Two floodlights and a camera ride on a round 18 mm crossbar at the front of a spraying drone. Design the piece that carries them.

Measure from the top of the bar at its middle, x along the bar. The bar has 2.8 mm pilot holes in its top at x = ±107 for 3.5 mm thread-forming screws. Two screw heads, 7.6 mm across and 2.2 mm high, stand on top of the bar at x = ±15. Other fittings begin at x = ±126.

Each unit hangs by a lug 6 mm thick, with M3 threads in its upper face, over the bar's axis. Its body, 24 mm deep, hangs ahead of the bar: its top is level with the lug's, and its back is 10 mm from the bar's axis. The floodlights (60 g each) centre on x = ±61, with threads 36 mm apart and lugs 48 mm wide. The camera (55 g) centres on x = 0, with threads 24 mm apart. A 12 mm high rubber buffer stands on the bar under the camera's lug.

The rotors shake everything at 47 to 70 Hz, and spray wets it. Yearly need: 1,000.

The buffer and the lug add up to 12 + 6 = 18 mm, so the units hang from a shelf whose underside is 18 mm above the bar. A hat-shaped strip gives that in one piece: 2 mm 5052-H32, laser-cut, bent four times and anodised.

It is 16 mm wide and 228 mm long, which stays inside the fittings at ±126. The legs' inner faces stand at x = ±95, clear of the floodlight lugs that end at ±85. The feet turn outward, so their 4.2 mm holes at ±107 can be reached from above.

Six 3.4 mm holes in the top take the M3 screws. The 190 mm span would be free to ring with the rotors, but the buffer props it in the middle.

The model, in CadQuery:

```python
"""Lamp bracket."""

import cadquery as cq

CLEAR = {3: 3.4, 4: 4.5, 5: 5.5, 6: 6.6}
SHEET_T = 2
SHEET_R = 2
HAT_HALF_L, HAT_H, HAT_W, HAT_FOOT = 96, 20, 16, 18
HAT_SCREW_X = HAT_HALF_L + 11
LAMP_X = 61
LAMP_SCREW = 18
CAMERA_SCREW = 12


def mirrored_x(half):
    return [*half, *((-x, y) for x, y in reversed(half))]


def bends(*corners):
    """Picks the edges across the sheet at corners (x, z), on both sides of the middle."""
    return lambda e: any(
        abs(abs(e.Center().x) - x) < 0.01 and abs(e.Center().z - z) < 0.01 for x, z in corners
    )


SIDES = (-1, 1)
MID = SHEET_T / 2
LAMP_BAR_SCREWS = [*(s * LAMP_X + t * LAMP_SCREW for s in SIDES for t in SIDES), *(s * CAMERA_SCREW for s in SIDES)]
LEG_IN, LEG_OUT = HAT_HALF_L - MID, HAT_HALF_L + MID

outline = mirrored_x([
    (-LEG_IN, HAT_H - SHEET_T),
    (-LEG_IN, 0),
    (-HAT_HALF_L - HAT_FOOT, 0),
    (-HAT_HALF_L - HAT_FOOT, SHEET_T),
    (-LEG_OUT, SHEET_T),
    (-LEG_OUT, HAT_H),
])

result = (
    cq.Workplane("XZ")
    .polyline(outline)
    .close()
    .extrude(HAT_W / 2, both=True)
    # inside and outside of the bends
    .edges("|Y")
    .filter(bends((LEG_OUT, SHEET_T), (LEG_IN, HAT_H - SHEET_T)))
    .fillet(SHEET_R)
    .edges("|Y")
    .filter(bends((LEG_OUT, HAT_H), (LEG_IN, 0)))
    .fillet(SHEET_R + SHEET_T)
    # screw holes in the feet and in the lamp bar
    .faces(">Z")
    .workplane(origin=(0, 0, HAT_H))
    .pushPoints([(s * HAT_SCREW_X, 0) for s in SIDES])
    .hole(4.2)
    .faces(">Z")
    .workplane(origin=(0, 0, HAT_H))
    .pushPoints([(x, 0) for x in LAMP_BAR_SCREWS])
    .hole(CLEAR[3])
)
```
